- Connects a mast rail to a cross-tie that stands behind it, in the fixed outer section of a forklift mast.
- Datum: the rail's rear face and its outer side.
- The rail is 76.2 mm wide and made of two channels back to back, so its seam runs down the middle.
- The tie's front face is 94 mm behind the rail. The tie is 150 mm high and 19 mm thick, and ends flush with the rail's outer side.
- Load: a sideways load on the mast bends the corner between rail and tie with 6 kN m about the fore-and-aft axis.
- Both channels must share that moment.
- Outboard, 12 mm is free.
- All neighbours are weldable structural steel.
- 240 a year.

The corner moment acts about the axis that runs from rail to tie, so it twists this piece. Torsion calls for a solid block. At 150 x 76.2 mm, the shear stress is 6,000,000 / (0.246 x 150 x 76.2^2) = 28 MPa. A 25 mm plate of the same height would see about 200 MPa.

The thickness equals the rail's width. The block therefore covers the seam, and its weld reaches both channels. Its length is the 94 mm gap and its height that of the tie, so it can be welded all round at both ends.

It is flame-cut from S355 plate as a plain rectangle, with no holes. The edges are broken by hand, and the weld bevels are ground before assembly. Paint follows welding.

The part in build123d (millimetres):

```python
"""Tie cheek. Bevelled and welded all round, to both channels of the rail and to the tie.

Drawn lying flat: the rail's rear face is at x = 887 and the tie's front face at x = 981, y points up from the tie's lower edge, and z runs across the rail's width.
"""

from build123d import *

T76 = 76.2
EDGE_BREAK = 0.4
RAIL_D = 127
INNER_X = 620
STAGGER_X = 70
OUTER_X = INNER_X + 2 * STAGGER_X
OUTER_BACK = OUTER_X + RAIL_D
OUTER_TIE_X = 981
OUTER_TIE_H = 150
CHEEK_T = T76  # as wide as the rail, so that it passes the frame's corner moments in torsion


def outline(*corners, mode=Mode.ADD):
    """A polygon in the open sketch; a third number rounds that corner."""
    face = Face(Wire.make_polygon([c[:2] for c in corners]))
    for x, y, radius in (c for c in corners if len(c) == 3):
        face = face.fillet_2d(radius, [face.vertices().sort_by_distance((x, y, 0))[0]])
    add(face, mode=mode)


def rect(x0, x1, y0, y1, radius=0, mode=Mode.ADD):
    outline(*[(x, y, radius) if radius else (x, y) for x, y in ((x0, y0), (x1, y0), (x1, y1), (x0, y1))], mode=mode)


def break_edges(faces, *rounds):
    """In the open part: breaks the outline, windows and slots of these faces, and their round holes of these diameters."""
    edges = [edge for face in faces for edge in face.edges() if not edge.is_closed or round(2 * edge.radius, 2) in rounds]
    chamfer([edge for edge in edges if edges.count(edge) == 1], EDGE_BREAK)


def plate_faces(plate):
    """The underside and the top of a flat plate, or the ends of a sawn length."""
    flats = plate.faces().filter_by(Plane.XY).group_by(Axis.Z)
    return flats[0] + flats[-1]


with BuildPart() as cheek:
    with BuildSketch():
        rect(OUTER_BACK, OUTER_TIE_X, 0, OUTER_TIE_H)
    extrude(amount=CHEEK_T)
    break_edges(plate_faces(cheek))

result = cheek.part
```
